A small camera under a quadcopter is aimed by hand, from level to 40° down, and must stay where it is put. Dimensions count from the tilt axis: x across, y up, z toward the lens. On its −x side the camera has a 7 mm trunnion from x −16.6 to −21, which takes a screw with a 9 mm washer head, and a 2.4 mm peg 7.6 mm below the axis, reaching x −18.4. A rubber ring of 7 mm bore and 1.5 mm cord goes round the trunnion. A cap with a spigot 18.4 mm across and 2 mm long is glued in over the screw. When tilted, the camera's body sweeps a 20 mm radius. The battery door above offers two cups at x ±6, z 0, with end faces at y 24.9, a recess 3.8 mm across and 0.5 mm deep in each face, and 1.7 mm screws from above; a rib across each cup reaches z ±5.3, and the door's face is at y 29. Camera and support weigh 13 g together. The yearly number is 100,000.

With the trunnion on one side only, the bracket is an L: a drum round the trunnion, a stalk up beside the camera and a foot across under the door. It is moulded in ABS.

The drum is 20.8 mm across, with room inside for the washer head and an 18.6 mm mouth for the cap. Its floor has a 7.2 mm bore and a recess for the rubber ring, which the screw squeezes by 20 %; that friction holds the tilt. An arc slot in the floor takes the peg and ends the travel at 0 and 40°.

All loads pass through the corner between stalk and foot, so the stalk is 15 × 3.5 mm and the inside corner has a 2.5 mm radius. The foot thins from 2 mm at the stalk to 1.7 mm at its end and is stiffened into a channel by two 1.2 mm flanges. It stays 1.6 mm clear of the camera's sweep. Two bosses fit the door's cups. The mould opens along the tilt axis, and one slide forms the top of the foot with its bosses.

The model, in build123d:

```python
"""Camera bracket. The side drum in which the camera tilts, on a stalk with a channel for a foot, which is screwed to the door."""

import math
from build123d import *

SEAM = 79                      # height above the ground of the seam between the quadcopter's shells; BELLY counts from it, CAMERA_AT from the ground
RIB = 0.9
DRAFT = 0.6
BELLY = -20
PILOT = 1.35
BOSS = 3.6
DOOR_PLAY = 0.2
CAMERA_AT, TILT = (0, 6, 30), 40
PIVOT_D = 7
PIVOT_END = -21
STOP_D = 2.4
STOP_R = 7.6
DRUM_D = 20.8
DRUM_FACE = -16.9
DRUM_END = -23.4
DRUM_WALL = 1.1
DRUM_FLOOR, RING_CORD, RING_SEAT, PIVOT_PLAY = 1.7, 1.5, 0.8, 0.1      # the friction ring is squeezed 20 % once the play is taken up
STALK_W, STALK_T, STALK_ROUND, FOOT_END, FOOT_T, FOOT_RIB, PEDESTAL_H, FOOT_SCREWS = 15, 3.5, 2.5, 9, 1.7, 1.2, 5.4, (-6, 6)
CUP_H = 4.1
CUP_SPIGOT = 0.5
FOOT_TOP = SEAM + BELLY - PEDESTAL_H - CAMERA_AT[2]


def slope(degrees):
    return math.tan(math.radians(degrees))


def polar(r, degrees):
    return r * math.cos(math.radians(degrees)), r * math.sin(math.radians(degrees))


def post(d, root, tip, at=(0, 0), draft=DRAFT):
    """An upright boss or core pin: d across at its tip, wider toward its root by the draft."""
    h, plane = abs(tip - root), Plane((*at, root), x_dir=(0.6, 0.8, 0), z_dir=(0, 0, tip - root))
    return Solid.make_cone(d / 2 + h * slope(draft), d / 2, h, plane) if draft else Solid.make_cylinder(d / 2, h, plane)


def hole(d, z0, z1, at=(0, 0)):
    return post(d, z0, z1, at, draft=0)


def rib(x0, x1, y0, y1, root, tip, draft=0.5):
    """An upright rib or pad: that size at its tip, wider toward its root by the draft."""
    outline = lambda z, e: Wire.make_polygon([(x0 - e, y0 - e, z), (x1 + e, y0 - e, z), (x1 + e, y1 + e, z), (x0 - e, y1 + e, z)])
    return Solid.make_loft([outline(root, abs(tip - root) * slope(draft)), outline(tip, 0)], ruled=True)


def turned(corners):
    """A ring or disc about z through (r, z) corners."""
    return Solid.revolve(Face(Wire.make_polygon([(r, 0, z) for r, z in corners])), 360, Axis.Z)


def along_x(solid):
    """Lays a feature that was drawn about z along the tilt axis: its z becomes x, its x points to the rear."""
    return Rot(0, 90, 0) * solid


floor, seat, top, under = DRUM_FACE - DRUM_FLOOR, FOOT_TOP + PEDESTAL_H - CUP_H, FOOT_TOP + PEDESTAL_H - DOOR_PLAY, FOOT_TOP - FOOT_T - 0.3
with BuildPart() as p:
    add(along_x(post(DRUM_D - 0.2, DRUM_FACE, DRUM_END, draft=1)))
    add(along_x(rib(-STALK_W / 2, STALK_W / 2, 0, top - 0.1, DRUM_FACE, DRUM_FACE - STALK_T, 1)))      # stalk and foot
    fillet(p.edges().filter_by(Axis.Z).group_by(Axis.Y)[-2].sort_by(Axis.X)[0], 3)
    with BuildSketch(Plane.YZ.offset(DRUM_FACE)):
        with Locations((FOOT_TOP, 0)):
            Rectangle(FOOT_TOP - under, STALK_W, align=(Align.MAX, Align.CENTER))
    with BuildSketch(Plane.YZ.offset(FOOT_END)):
        with Locations((FOOT_TOP, 0)):
            Rectangle(FOOT_T, STALK_W - 0.6, align=(Align.MAX, Align.CENTER))
    loft(ruled=True)
    fillet(p.edges().filter_by(Axis.Z).sort_by_distance((DRUM_FACE, under, 0))[0], STALK_ROUND)
    with Locations(Plane((0, 0, 0), x_dir=(1, 0, 0), z_dir=(0, 1, 0))):      # the channel's flanges, which lie under the door
        add([rib(DRUM_FACE - 0.5, FOOT_END - 1, *sorted((s * (STALK_W / 2 - 0.4), s * (STALK_W / 2 - 0.4 - FOOT_RIB))), FOOT_TOP, top - 0.1) for s in (-1, 1)])
    bore, r = DRUM_D / 2 - DRUM_WALL, PIVOT_D / 2 + 0.1
    add(along_x(turned([(bore, DRUM_END - 1), (bore, DRUM_END + 2), (bore - 0.1, floor), (r + 1.4, floor), (r + 1.3, PIVOT_END + PIVOT_PLAY), (r, PIVOT_END + PIVOT_PLAY), (r, DRUM_FACE - RING_SEAT),
                        (r + RING_CORD + 0.2, DRUM_FACE - RING_SEAT), (r + RING_CORD + 0.4, DRUM_FACE), (0, DRUM_FACE), (0, DRUM_END - 1)])), mode=Mode.SUBTRACT)
    with BuildSketch(Plane((DRUM_FACE, 0, 0), x_dir=(0, 0, 1), z_dir=(-1, 0, 0))):      # the slot that ends the tilt
        SlotArc(Edge.make_three_point_arc(*[polar(STOP_R, -90 - TILT * k / 2) for k in range(3)]), STOP_D + 0.2)
    extrude(amount=DRUM_FACE - floor, mode=Mode.SUBTRACT)
    with Locations(*[Plane((x, 0, 0), x_dir=(1, 0, 0), z_dir=(0, 1, 0)) for x in FOOT_SCREWS]):      # bosses for the screws from the door
        add([post(BOSS, FOOT_TOP, seat + CUP_SPIGOT), rib(-RIB / 2, RIB / 2, 1 - STALK_W / 2, STALK_W / 2 - 1, FOOT_TOP, seat)])
        add(hole(PILOT, seat + 1, FOOT_TOP - FOOT_T - 1), mode=Mode.SUBTRACT)

result = p.part
```
